Four small brackets hold a drone's thin ASA canopy to its deck; that makes 400 a year. Each is glued to the inside of the canopy's skirt and stands on the deck. The deck's edge stops 2 mm short of the skirt, so use as datum the line where the skirt's inner face crosses the level of the deck's top. From there the skirt leans inward by 3 degrees as it rises, and it is flat for at least 40 mm along the deck.

An M4 x 8 screw comes up through the 2 mm deck, 13 mm in from the datum. The canopy comes off for service, so the thread has to survive repeated use. Someone will catch the canopy's edge, which hangs 3 mm below the deck's top, one day: allow 100 N on one bracket in any direction. You have 26 mm of depth, up to a switch's nut at the tail, and 45 mm of height. It lives in the damp, between frost and summer sun.

The glue joint comes first. A back face 30 mm wide and 20 mm high gives 600 mm², so 100 N is under 0.2 MPa in shear. Peel is worse. An outward pull at the canopy's edge acts 13 mm below the middle of the face: 1,300 N mm over a section modulus of 30 x 20² / 6 = 2,000 mm³ adds 0.65 MPa, so the lower edge of the glue sees about 0.8 MPa, and more where the thin skirt bends. That calls for a toughened two-part epoxy on sanded faces, good for several MPa, and not for a brittle instant glue. The face leans 3 degrees with the skirt, and the glue film stays even when the bracket stands flat on the deck.

I print it in PA12 powder. The part is small, needs no tool, and the slope costs nothing.

For a thread that lasts, an M4 insert is melted in from below. Its hole is 9 mm deep and 5.6 mm wide, as the usual M4 insert wants; in a 5 mm hole, 0.6 mm tighter, it pushes up too much nylon and may sit askew. The screw has 6 mm left above the deck, the length of the insert. The foot is 20 mm deep, which leaves 4.2 mm of nylon inboard of the hole. The inboard end is 12 mm high, and from there the top slopes up to a 3 mm edge at the skirt: material stays over the insert, where the screw pulls, and tapers off where only the glue needs backing.

The model, in build123d:

```python
"""Canopy bracket."""

import math
from build123d import *

CANOPY_DRAFT = 3
BRACKET, BRACKET_SCREW = (20, 30, 20), 13
HIGH = (Align.CENTER, Align.CENTER, Align.MAX)
UP = (0, 0, 1)


def seat(point, way):
    """Where a fastener bears on the work, its shank pointing along way."""
    return Plane(point, z_dir=-Vector(way)).location


def seats(points, way):
    return [seat(point, way) for point in points]


def outline(corners):
    """A sketch through corners (x, y) or (x, y, radius)."""
    with BuildSketch() as sketch:
        area = sum(a[0] * b[1] - a[1] * b[0] for a, b in zip(corners, corners[1:] + corners[:1]))
        Polygon(*[corner[:2] for corner in corners[::1 if area > 0 else -1]], align=None)
        for x, y, radius in (corner for corner in corners if len(corner) > 2):
            fillet(sketch.vertices().sort_by_distance((x, y, 0))[0], radius)
    return sketch.sketch


def posts(points, way, diameter, length, mode=Mode.ADD):
    with Locations(*seats(points, way)):
        Cylinder(diameter / 2, length, align=HIGH, mode=mode)


def holes(points, way, diameter, depth):
    posts(points, way, diameter, depth, Mode.SUBTRACT)


def across(sketch, width, mode=Mode.ADD):
    """Extrudes a side view (x, z) evenly along y."""
    extrude(Plane.XZ * sketch, width / 2, both=True, mode=mode)


deep, wide, high = BRACKET
lean = high * math.tan(math.radians(CANOPY_DRAFT))
with BuildPart() as bracket:
    across(outline([(0, 0), (deep, 0), (deep, high / 2 + 2, 2), (lean + 3, high), (lean, high)]), wide)
    holes([(BRACKET_SCREW, 0, 0)], UP, 5.6, 9)  # M4 heat-set insert

result = bracket.part
```
